Levels in mm from the middle of the worm wheel, plus toward the customer's crank. The shaft takes 9 Nm from a plastic wheel to that crank at 45 rpm, both ways, and 60 Nm in a rare jam. The crank adds about 90 N across the shaft.

The wheel's hub is moulded round the shaft from -10.6 to 5.9. A steel cover lies at -12. Two bronze bushes of 12.03 bore run from 7 to 19 and from 21.7 to 33.7. A rubber lip seal for 12 mm follows, up to 36.7. It is pushed on over the crank's end, on a thin fitting sleeve that keeps its lip off the edges of key seat and groove. A push-on spring ring sets the end play; its teeth grip between 39.9 and 40.4.

The crank has a 12 mm bore and takes a key of 4 x 4 x 14 to DIN 6885 between 46.5 and 60.5. An M4 screw holds it against the end at 64. We need 50,000 a year.

Bushes, seal and crank all want 12 mm, so the shaft is one plain diameter from -11.2 to 64. It can start as bright bar and be ground centreless, which gives bushes and seal the finish they need.

A 60 Nm jam twists it with 16 x 60,000 / (pi x 12³) = 177 MPa, and more beside the key seat, so I use C45 instead of a softer free-cutting steel. The end inside the wheel is knurled, so that the moulded hub cannot slip.

The key seat is 2.5 mm deep and as long as the key. The M4 thread, 10 mm deep, runs in under it and leaves 1.5 mm of steel between the two.

A groove 2 mm wide and 0.15 mm deep starts at 39.7. The spring ring's teeth drop into it and hold better than on a smooth shaft, and its width leaves room to set the end play. Both ends have 0.5 mm chamfers.

The part in CadQuery (millimetres):

```python
"""Output shaft. z is the level from the middle of the worm wheel, plus toward the crank; the key seat faces +x. The end inside the wheel is knurled; the knurl is not drawn."""

from math import radians, tan
import cadquery as cq

LEAD_IN = 0.5
SHAFT_D = 12
SHAFT_END_Z = 64
SHAFT_REAR_Z = -11.2
SHAFT_THREAD, SHAFT_SINK, SHAFT_THREAD_DEPTH, SHAFT_DRILL, SHAFT_DRILL_DEPTH = 4, 4.6, 10, 3.3, 13  # diameters, and two depths from the end
KEY_WIDTH = 4
KEY_LENGTH = 14
KEY_SEAT = 2.5
KEY_Z = 53.5
RING_GROOVE_D, RING_GROOVE, RING_GROOVE_Z = 11.7, 2, 39.7  # takes the push-on ring's teeth


def tapped_hole(d, depth, drill, drill_depth, sink):
    """A countersunk blind thread below z = 0, with the point of a 140 degree drill."""
    return (
        cq.Workplane("XZ")
        .polyline([(0, 1), (sink / 2, 1), (sink / 2, 0), (d / 2, (d - sink) / 2), (d / 2, -depth), (drill / 2, -depth), (drill / 2, -drill_depth), (0, -drill_depth - drill / 2 * tan(radians(20)))])
        .close()
        .revolve(360, (0, 0), (0, 1))
    )


shaft = (
    cq.Workplane("XY", origin=(0, 0, SHAFT_REAR_Z))
    .circle(SHAFT_D / 2)
    .extrude(SHAFT_END_Z - SHAFT_REAR_Z)
    .edges("%CIRCLE")
    .chamfer(LEAD_IN)
)

ring_groove = (
    cq.Workplane("XY", origin=(0, 0, RING_GROOVE_Z))
    .circle(SHAFT_D)
    .circle(RING_GROOVE_D / 2)
    .extrude(RING_GROOVE)
)
shaft = shaft.cut(ring_groove)

thread = tapped_hole(SHAFT_THREAD, SHAFT_THREAD_DEPTH, SHAFT_DRILL, SHAFT_DRILL_DEPTH, SHAFT_SINK)
shaft = shaft.cut(thread.translate((0, 0, SHAFT_END_Z)))

# key seat DIN 6885
key_seat = (
    cq.Workplane("YZ", origin=(SHAFT_D / 2 - KEY_SEAT, 0, KEY_Z))
    .slot2D(KEY_LENGTH, KEY_WIDTH, 90)
    .extrude(KEY_WIDTH)
)
shaft = shaft.cut(key_seat)

result = shaft
```
